Each wheel motor on the crawler is open at the back and must be kept dry. Design its housing, 160 a year.

Take the rear face of the motor's flange as z = 0, with the motor running back from it. The motor is 36 mm in diameter and ends 102.5 behind that face, with its lead leaving from the middle. The flange has a recess 8 deep with an M42 x 1 internal thread in its outer 6 mm. An O-ring 38 x 1.5 lies on the recess floor and wants about a quarter of squeeze. The lead leaves through an M12 x 1.5 gland on the axis, with 6 mm of thread.

The housing moves in a slot 48 mm wide, in sewage, and gets knocked by stones. IP67 applies.

A round motor, a threaded flange and a central gland make this a lathe part. It is drilled out of 6061-T6 bar, so there is no seam to leak.

The outside is 44, which leaves 2 mm either side in the slot. The bore is 37, half a millimetre clear of the motor all round, and the wall of 3.5 stands up to stones. The body is 110 long with a 5 mm floor: the motor ends 2.5 short of it, and the floor holds just over three turns of the gland's thread.

At the mouth, a nose with an M42 x 1 thread screws into the flange until the can's shoulder seats. The nose is 6.85 long in a recess of 8, so the ring is held at 1.15, a squeeze of 23 %. The shoulder sets that, not the fitter's hand. A relief behind the thread lets it run right home.

The model, in CadQuery:

```python
"""Motor can."""

import cadquery as cq

GLAND_M = 12
CAN_D, CAN_L, CAN_NOSE, CAN_FLOOR = 44, 110, 6.85, 5
CAN_CHAMFER, NOSE_CHAMFER = 2, 0.7

# Radii and heights of the turned profile
CAN = [
    (GLAND_M / 2, -CAN_L),
    (CAN_D / 2 - CAN_CHAMFER, -CAN_L),
    (CAN_D / 2, -CAN_L + CAN_CHAMFER),
    (CAN_D / 2, 0),
    (40.4 / 2, 0),
    (40.4 / 2, 2),
    (42 / 2, 2),
    (42 / 2, CAN_NOSE - NOSE_CHAMFER),
    (42 / 2 - NOSE_CHAMFER, CAN_NOSE),
    (37 / 2, CAN_NOSE),
    (37 / 2, CAN_FLOOR - CAN_L),
    (GLAND_M / 2, CAN_FLOOR - CAN_L),
]


def make_motor_can():
    return cq.Workplane("XZ").polyline(CAN).close().revolve(360, (0, 0), (0, 1))


result = make_motor_can()
```
